- Inside a drone's foam body, this part joins the rear spar tubes of both wings, so that their bending doesn't reach the foam.
- Datum: centre line, distance behind the nose, and the plane of the tube axes.
- Tubes: carbon, 8 mm outside, 50 long, one a side. Each starts 30.3 from the centre line at 261.6 and runs outward, swept back 28 degrees. Another bracket sits on it beyond its first 36 mm. The tube is glued in, and the wing's 6 mm rear spar slides into it.
- Each wing's clip enters parallel to the tube, its mouth 75.6 from the centre line at 257.4. It is 2.5 thick, centred on the plane of the tube axes, and 6.6 wide, reaches 10 in, and has 0.7 barbs that catch 4.8 behind the mouth.
- Carbon strips, 4 x 1, come from ahead at 64.5 either side and end at 244; their undersides lie in the plane of the tube axes, and they are glued on.
- At 4 g each tube brings about 1 N m of upward bending.
- Up to 40 °C; 1,500 a year.

Both wings bend upward together, so a straight bar between the tubes balances most of it. The sweep leaves a part that doesn't cancel: 1 N m × sin 28° is 0.47 N m a side, and both sides pitch the joiner nose-down. These 0.94 N m still reach the foam, and no bar between the tubes can prevent it. So the joiner must be glued to the foam above and below, and a glued-in sample must bear 0.94 N m of pitching before the mould is cut. It is moulded in 30% glass-filled nylon for stiffness, with the catches in the same piece.

The bar has an H section, 11.6 mm high and wide, with 1.6 walls. Its two upright walls give about 72 mm³, so 1 N m puts at most some 14 MPa in the bar.

A closed bore for each tube would need a long slanting slide. Instead each 36 mm sleeve has four bands, 7.4 to 8.2 mm wide, that close under and over the tube in turn, and a plain two-part mould forms them. Lift presses the tube's inner end on a lower band and its outer end under an upper one. With 28 mm between these, 1 N m makes 36 N.

Flat webs carry the catches and the pads for the strips, where 12 mm of overlap takes the glue. The catches have flared throats, with lips behind which the barbs snap.

The model, in CadQuery:

```python
"""Rear joiner. x runs to the right from the centre line, y forward from the nose, so that places behind it are negative, and z up; the tube axes lie at z = 36."""

import math
import cadquery as cq


def sin(angle):
    return math.sin(math.radians(angle))


def cos(angle):
    return math.cos(math.radians(angle))


def tan(angle):
    return math.tan(math.radians(angle))


SPLIT = 36  # height of the joint between the body's halves, and of the tube axes
DRAFT = 1
FINE_DRAFT = 0.6
GLUE = 0.05  # bond line in round seats
HINGE_SWEEP = 28
HINGE_X, HINGE_STATION, HINGE_Z = 66, 318, 39  # a point of the right elevon's hinge line, which runs parallel to the tube
TUBE_D = 8
REAR_V = 33
REAR_U = -58
CLIPS = [(-83, 162), (-20, 58)]  # u and v of the right catch's mouth: first on another bracket, then on this part
CLIP_T = 2.5
CLIP_HALF = 3.3
CATCH_L, CATCH_HALF, CATCH_WALL, CATCH_LIP, CATCH_PLAY = 14, 6.8, 1.5, 4.5, 0.1
SLEEVE_L, SLEEVE_BANDS, BAR_W, FRAME_T = 36, 4, 11.6, 1.6  # each tube lies in a sleeve whose bands close over and under it in turn
RAIL_X = 47.8
TIE_X = 64.5
TIE_FRONT = 168
TIE_L = 76
TIE_LAP = 12
PAD_W = 6
ROOT_R, CORNER_R = FRAME_T / 2, 1  # the part's inside corners: where a wall stands on a web, and between two walls
HINGE = cq.Plane(origin=(HINGE_X, -HINGE_STATION, HINGE_Z), xDir=(cos(HINGE_SWEEP), -sin(HINGE_SWEEP), 0), normal=(0, 0, 1))
OUTWARD, FORWARD = HINGE.xDir, HINGE.yDir


def on_hinge(u, v, z=HINGE_Z):
    """The point u outward along the right hinge line and v forward of it, at height z."""
    return HINGE.toWorldCoords((u, v, z - HINGE_Z))


def plan(u, v):
    return on_hinge(u, v).toTuple()[:2]


def along_hinge(u, v, z):
    """A frame whose z axis points outward along the hinge line, and whose x axis points aft."""
    return cq.Plane(origin=on_hinge(u, v, z), xDir=FORWARD * -1, normal=OUTWARD)


def pocket(points, start, end, radius, draft):
    """A room on that outline from height start to height end, narrowing toward end."""
    outline = cq.Sketch().polygon([*points, points[0]]).vertices().fillet(radius)
    return cq.Workplane("XY", origin=(0, 0, start)).placeSketch(outline).extrude(end - start, taper=draft)


def hinge_outline(u0, u1, v0, v1):
    return [plan(u0, v0), plan(u1, v0), plan(u1, v1), plan(u0, v1)]


def joiner_outline(u, v, more=0.0, sleeve=SLEEVE_L):
    """The right half of a joiner: a bar from the centre line, and a sleeve along the tube that begins at u, v."""
    half, end = BAR_W / 2 + more, u + sleeve + more
    front, rear = plan(u - 3 - half * tan(HINGE_SWEEP / 2), v + half), plan(u - 3 + half * tan(HINGE_SWEEP / 2), v - half)
    return [rear, plan(end, v - half), plan(end, v + half), front]


def whole(half):
    """The closed outline of a right half and its mirror image."""
    return half + [(-x, y) for x, y in reversed(half)]


def catch_outline(u, v):
    return hinge_outline(u - CATCH_L, u, v - CATCH_HALF, v + CATCH_HALF)


def catch_rim(way):
    """The height of a catch's top (1) or underside (-1)."""
    return SPLIT + way * (CLIP_T / 2 + CATCH_PLAY + CATCH_WALL * (way < 0))


def rear_webs():
    """The rear joiner's flat web on the right: from the sleeve to the catch, and on to the carbon strip's pad."""
    (u, v), end, edge, pad = CLIPS[1], REAR_U + SLEEVE_L, BAR_W / 2 - 0.8, TIE_FRONT + TIE_L - TIE_LAP
    back, inner, outer = u - CATCH_L + 1, TIE_X - PAD_W / 2, TIE_X + PAD_W / 2
    return [[plan(back - 5, REAR_V + edge), plan(end, REAR_V + edge), plan(end, v - CATCH_HALF + 1), plan(back, v - CATCH_HALF + 1), plan(back, v + CATCH_HALF - 1),
             (outer, -pad - TIE_LAP), (outer, -pad), (inner, -pad), (inner, -pad - TIE_LAP - 3), plan(back - 5, v - CATCH_HALF)]]


def paired(room):
    return room.mirror("YZ", union=True)


def bar_walls(u, v):
    """The bar with both sleeves, drafted upward and downward from the body's joint."""
    points = whole(joiner_outline(u, v))
    bends = cq.selectors.BoxSelector((-RAIL_X, -HINGE_STATION, -1), (RAIL_X, 0, 1))
    outline = cq.Sketch().polygon([*points, points[0]]).vertices(bends).fillet(CORNER_R)
    return cq.Workplane("XY", origin=(0, 0, SPLIT)).placeSketch(outline).extrude(BAR_W / 2, both=True, taper=FINE_DRAFT)


def bar_pocket(u, v, way):
    """Hollows the bar between the sleeves from above (1) or below (-1)."""
    (x, y), _, nose, front = joiner_outline(u, v, -FRAME_T, -ROOT_R)
    room = pocket(whole([(x - ROOT_R, y), nose, front]), SPLIT + way * BAR_W / 2, SPLIT + way * FRAME_T / 2, CORNER_R, FINE_DRAFT)
    return room.edges("<Z" if way > 0 else ">Z").fillet(ROOT_R)


def sleeve_bore(u, v):
    return cq.Workplane(along_hinge(u - 0.1, v, SPLIT)).circle(TUBE_D / 2 + GLUE).extrude(SLEEVE_L + 3)


def sleeve_spans(u, way):
    """u of both ends of each stretch of a sleeve that is open upward (1) or downward (-1). Lift presses a tube's inner end on a lower band, and its outer end under an upper one."""
    pitch = SLEEVE_L / SLEEVE_BANDS
    return [(u + k * pitch - 0.1 * (k == 0), u + (k + 1) * pitch + (k == SLEEVE_BANDS - 1)) for k in range(way < 0, SLEEVE_BANDS, 2)]


def sleeve_windows(u, v, way):
    """Each runs on past the band opposite by its corners' radius, so that the corners have nothing under them."""
    radius, high = TUBE_D / 2 + GLUE, BAR_W / 2
    play = high * tan(DRAFT)
    corner, half = ROOT_R + play, radius + play
    return [pocket(hinge_outline(start - corner, end + corner, v - half, v + half), SPLIT + way * high, SPLIT, corner, DRAFT)
            for start, end in sleeve_spans(u, way)]


def catch_room(clip):
    """The inside of the right catch for that clip: a flared throat, and behind it the lips that the barbs snap over."""
    throat, wide = CLIP_HALF + CATCH_PLAY, CATCH_HALF - CATCH_WALL
    side = [(1, throat + 1.4), (-1.8, throat), (-CATCH_LIP, throat), (-CATCH_LIP - 0.3, wide), (CATCH_WALL - CATCH_L, wide)]
    points = side + [(x, -y) for x, y in reversed(side)]
    outline = cq.Sketch().polygon([*points, points[0]]).vertices("<Y or >Y").fillet(CATCH_WALL / 3)
    plane = cq.Plane(origin=on_hinge(*clip, SPLIT - CLIP_T / 2 - CATCH_PLAY), xDir=OUTWARD, normal=(0, 0, 1))
    return cq.Workplane(plane).placeSketch(outline).extrude(CLIP_T + 2)


def rooted(walls, webs):
    """Flat webs on those outlines, and their mirrors, with a fillet above and below wherever they meet the walls."""
    middle = walls.val().BoundingBox().center.y
    plate = (
        cq.Workplane("XY", origin=(0, middle, SPLIT - FRAME_T))
        .box(200, 200, FRAME_T, centered=(True, True, False))
        .union(walls)
    )
    sides = sorted(plate.faces().vals(), key=lambda face: face.Area())[-2:]
    roots = [edge for face in sides for root in face.innerWires() for edge in root.Edges()]
    plate = plate.newObject(roots).fillet(ROOT_R)

    outlines = cq.Workplane("XY", origin=(0, 0, SPLIT + CORNER_R))
    for web in webs:
        outlines = outlines.polyline(web).close()
    return plate.intersect(paired(outlines.extrude(-(FRAME_T + 2 * CORNER_R))))


u = REAR_U
v = REAR_V
clip = CLIPS[1]
webs = rear_webs()

part = bar_walls(u, v)
for way in (1, -1):
    part = part.union(paired(pocket(catch_outline(*clip), SPLIT, catch_rim(way), 1, FINE_DRAFT)))
part = part.union(rooted(part, webs))

for way in (1, -1):
    part = part.cut(bar_pocket(u, v, way))
    for window in sleeve_windows(u, v, way):
        part = part.cut(paired(window))
part = part.cut(paired(sleeve_bore(u, v))).cut(paired(catch_room(clip)))

result = part
```
